A tank of spray liquid hangs between the two skids of a drone, and each skid needs a member to carry its share.

Take the member's middle as datum, in the plane of the skid.
- The skid's legs are 6061 tubes, 18 mm outside with a 1.5 mm wall. Their axes cross the member's axis 177.8 mm to each side and lean 16 degrees toward each other at the top.
- Two tank clamps, 14 mm wide with an 18 mm bore, sit 65 mm to each side of the middle.
- Liquid and battery load each clamp with 55 N.
- The skid is joined for good, then coated as one piece.
- Low mass; rain and spray.

400 are needed a year.

The clamps fix the outside at 18 mm, so I use the legs' own kind of tube: 6061 with a 1.5 mm wall. Equal walls of the same alloy also weld well.

Each clamp's 55 N acts 113 mm from the leg, which gives 6.2 N m. The tube's section modulus is 296 mm³, so the stress is 21 MPa. That leaves plenty for a hard landing.

The tube is sawn 350 mm long, and both ends are coped to the round of the leaning legs for a weld all round. The cut stops 3 mm short of each leg's axis, which leaves the cope a blunt land instead of thin points.

Welding softens the alloy, so the bar is welded in the T4 state and aged to T6 with the whole skid. A 3 mm hole in the middle of the underside lets hot gas out during welding, and water later.

The model, in CadQuery:

```python
"""Cross bar, its middle at the origin: x runs along it, y up the skid's plane."""

import math
import cadquery as cq

SKID_D = 18
SKID_WALL = 1.5
SKID_CORNER_U = 240
RAKE = 16
BAR_V = 217


def sin(angle):
    return math.sin(math.radians(angle))


def cos(angle):
    return math.cos(math.radians(angle))


def tan(angle):
    return math.tan(math.radians(angle))


BAR_HALF = SKID_CORNER_U - BAR_V * tan(RAKE)
BAR_CUT = BAR_HALF - 3  # sawn length from the middle, which leaves the coped ends a land
BAR_VENT_D = 3

bar = (
    cq.Workplane("YZ")
    .circle(SKID_D / 2)
    .circle(SKID_D / 2 - SKID_WALL)
    .extrude(BAR_CUT, both=True)
)

for side in (1, -1):  # coped to the legs
    leg = cq.Plane(
        origin=(side * BAR_HALF, 0, 0),
        xDir=(0, 0, 1),
        normal=(-side * sin(RAKE), cos(RAKE), 0),
    )
    bar = bar.cut(cq.Workplane(leg).circle(SKID_D / 2).extrude(SKID_D, both=True))

vent = (
    cq.Workplane("XZ", origin=(0, -SKID_D / 2, 0))
    .circle(BAR_VENT_D / 2)
    .extrude(SKID_D / 4, both=True)
)

result = bar.cut(vent)
```
